- Carries two small forward-looking sensors on a robot's deck, just ahead of a laser scanner.
- Datum: the scanner's axis at the deck's top face; the robot's front is toward -y.
- Scanner: 98 diameter up to 40 high; its window lies above that and needs a free view.
- Deck: ends at y -52; M4 threaded holes at (±44, -43).
- Sensors: bodies 20 wide and 18 high, centred at x ±13.5, z 22. They pass back through the mounting plane at y -80; their barrels reach forward to y -95. Each has one ear for an M3 screw, at x ±29, z 22.
- A cover slides on from the front; its holes leave 0.8 round each sensor's barrel.
- Load: the sensors' 26 g, and 10 N if the cover catches them.
- Needed: 2,000 yearly, for dry indoor use.

The sensors hang 28 mm beyond the deck's edge, with the scanner close behind. A bridge with two feet gets past both. It is 2 mm DC01, laser cut, bent at the feet and zinc plated.

Each foot is 16 mm wide. Its inner rear corner lies at (36, -36), 50.9 mm from the scanner's axis, so it clears the housing by 1.9 mm.

Both sensor bodies share one notch, 48 mm wide and open at the top. It leaves 0.5 mm at each side, which helps to keep the barrels inside the cover's 0.8 mm. A 6.8 mm web below the notch ties the two halves together. The ears screw into M3 threads cut in the sheet, so no nuts are needed behind.

A 10 N push down on the barrels' tips, 43 mm beyond the deck's edge, gives 430 N mm there. Over both feet, 21 mm³, that is 20 MPa.

The part in FreeCAD (millimetres):

```python
"""Eye bracket. Stands on the deck astride the lidar. Both eyes lie in its notch, and the shell slides on over them.
The brief's datum, the scanner's axis at the deck's top face, lies at (0, -150, 187) here."""

import FreeCAD as App
import Part
from FreeCAD import Vector
import math

EYE_X = 13.5
EYE_Z = 209
SHEET = 2
DECK_Z = 187
SONAR_Y = -232
SONAR_HOLES = 58
EYE_BODY = (20, 18, 22)
EYE_FEET = [(44, -193), (-44, -193)]
CLEAR = {3: 3.4, 3.5: 3.9, 4: 4.5, 5: 5.5, 6: 6.6, 10: 10.5}
BACK = Vector(0, 1, 0)
SIDES = (1, -1)
FAR = 300


def box(size, centre):
    """A box about its centre."""
    return Part.makeBox(*size, Vector(*centre) - Vector(*size) / 2)


def strip(x, points, t=SHEET):
    """The section of a bent sheet along its middle line; the inside radius is one thickness."""
    (end, z), (face, _), (_, top) = points
    y0, z0 = face + 1.5 * t, z + 1.5 * t  # the bend's centre

    def bend(r):
        d = r * math.sqrt(0.5)
        return Part.Arc(Vector(x, y0, z0 - r), Vector(x, y0 - d, z0 - d), Vector(x, y0 - r, z0)).toShape()

    def line(a, b):
        return Part.LineSegment(Vector(x, *a), Vector(x, *b)).toShape()

    return Part.Face(Part.Wire([
        line((end, z - t / 2), (y0, z - t / 2)),
        bend(2 * t),
        line((face - t / 2, z0), (face - t / 2, top)),
        line((face - t / 2, top), (face + t / 2, top)),
        line((face + t / 2, top), (face + t / 2, z0)),
        bend(t),
        line((y0, z + t / 2), (end, z + t / 2)),
        line((end, z + t / 2), (end, z - t / 2)),
    ]))


def sonar_screws():
    return [Vector(s * SONAR_HOLES / 2, SONAR_Y, EYE_Z) for s in SIDES]


(x, y), face, z = EYE_FEET[0], SONAR_Y + 1.5 * SHEET, DECK_Z + SHEET / 2
section = strip(-(x + 8), [(y + 7, z), (face, z), (face, EYE_Z + 6)])
bracket = section.extrude(Vector(2 * (x + 8), 0, 0))
cuts = [
    box((2 * (x - 8), FAR, 12), (0, face, DECK_Z)),
    box((2 * EYE_X + EYE_BODY[0] + 1, 3 * SHEET, EYE_BODY[1] + 0.4), (0, face, EYE_Z)),
]
cuts += [Part.makeCylinder(CLEAR[4] / 2, 3 * SHEET, Vector(*p, DECK_Z - SHEET)) for p in EYE_FEET]
cuts += [Part.makeCylinder(1.5, 3 * SHEET, p, BACK) for p in sonar_screws()]  # M3
for tool in cuts:
    bracket = bracket.cut(tool)

result = bracket.removeSplitter()
Part.show(result)
```
